- Bottom right-hand member of a 600 kg cabinet's frame, between two 80 mm square posts 1130 mm apart, flush with their outer faces and lower ends.
- Positions are from mid-length, rearward positive; heights are from the posts' lower ends.
- Cross members butt on the inner face at -340, -80 and +130 mm. The first two carry the base plate with a robot, the third the edge of a floor.
- On top stand an 80 mm square leg at +40 mm and a 20 mm door-stop post at +327 mm. A port's two uprights, 30 mm wide, lie on the outer face at -432 and +12 mm.
- Outer face: M5 screws for a door jamb at +41 mm, 30 mm up, and for a hinge at +537 mm, 16 and 30 mm up.
- Top face: M5 screws of the electrical bay's floor at +230 and +520 mm, 20 mm inward of the centreline.
- Worst load: half the cabinet's weight, 3000 N, at mid-span.
- 60 a year.

Members meet this rail on its inner, outer and top faces, so it needs flat sides all round and stiffness in both directions. An 80 x 80 mm hollow section in S235 gives both. It is sawn to 1130 mm, drilled, tapped and welded in.

Even with half the cabinet at mid-span, the stress is 3000 N x 1130 / 4 / 32 900 mm³ = 26 N/mm², about a ninth of the steel's yield strength.

The wall is 5 mm because five M5 screws are threaded straight into it: three in the outer face for jamb and hinge, two in the top for the bay's floor. That makes the thread as long as the screw is thick, and no nut has to be held inside a closed tube. The top threads lie 20 mm off the centreline, still on the flat, which ends at 30 mm where the corner radius begins.

CAD program (CadQuery, mm):

```python
"""Right rail."""

import cadquery as cq

TUBE, TUBE_R = 80, 10
RAIL_WALL = 5
FRAME_X, FRAME_FRONT, FRAME_REAR = 445, -435, 855  # outer faces
FRAME_Z = 100
FRAME_MID = (FRAME_FRONT + FRAME_REAR) / 2
INNER_X, INNER_FRONT, INNER_REAR = FRAME_X - TUBE, FRAME_FRONT + TUBE, FRAME_REAR - TUBE
SIDE_RAIL = INNER_REAR - INNER_FRONT
CROSSBAR_Y = 340
PORT_BAY, REAR_LEG = 238, 95  # half the gap for a port; how far a rear corner wraps round its post
RIGHT_BAY = (FRAME_REAR - REAR_LEG - PORT_BAY) / 2
RIGHT_MID = RIGHT_BAY + PORT_BAY
DOOR_Z = 146
PIVOT_X = 13
LEAF_SCREWS = (16, 30)
HINGE_Z = [DOOR_Z - s for s in LEAF_SCREWS]
LATCH_LIP_Z = HINGE_Z[::2]
BAY_FRONT = CROSSBAR_Y + TUBE / 2
BAY_SCREWS = [(385, y) for y in (60, 350)]


def tube(length, wall):
    """A hollow section about the origin."""
    inner = TUBE - 2 * wall
    bore = cq.Workplane("XY").box(length, inner, inner).edges("|X").fillet(TUBE_R - wall)
    return cq.Workplane("XY").box(length, TUBE, TUBE).edges("|X").fillet(TUBE_R).cut(bore)


bay = RIGHT_BAY
middle = RIGHT_MID - FRAME_MID

door_screws = [(PIVOT_X - bay, h) for h in LATCH_LIP_Z] + [(bay - PIVOT_X, h) for h in HINGE_Z]
door_holes = (
    cq.Workplane("XZ", origin=(0, -TUBE / 2, 0))
    .pushPoints([(x + middle, h - FRAME_Z - TUBE / 2) for x, h in door_screws])
    .circle(5 / 2)
    .extrude(-RAIL_WALL)
)
bay_holes = (
    cq.Workplane("XY", origin=(0, 0, TUBE / 2))
    .pushPoints([(BAY_FRONT + y - FRAME_MID, INNER_X + TUBE / 2 - x) for x, y in BAY_SCREWS])
    .circle(5 / 2)
    .extrude(-RAIL_WALL)
)

result = tube(SIDE_RAIL, RAIL_WALL).cut(door_holes).cut(bay_holes)
```
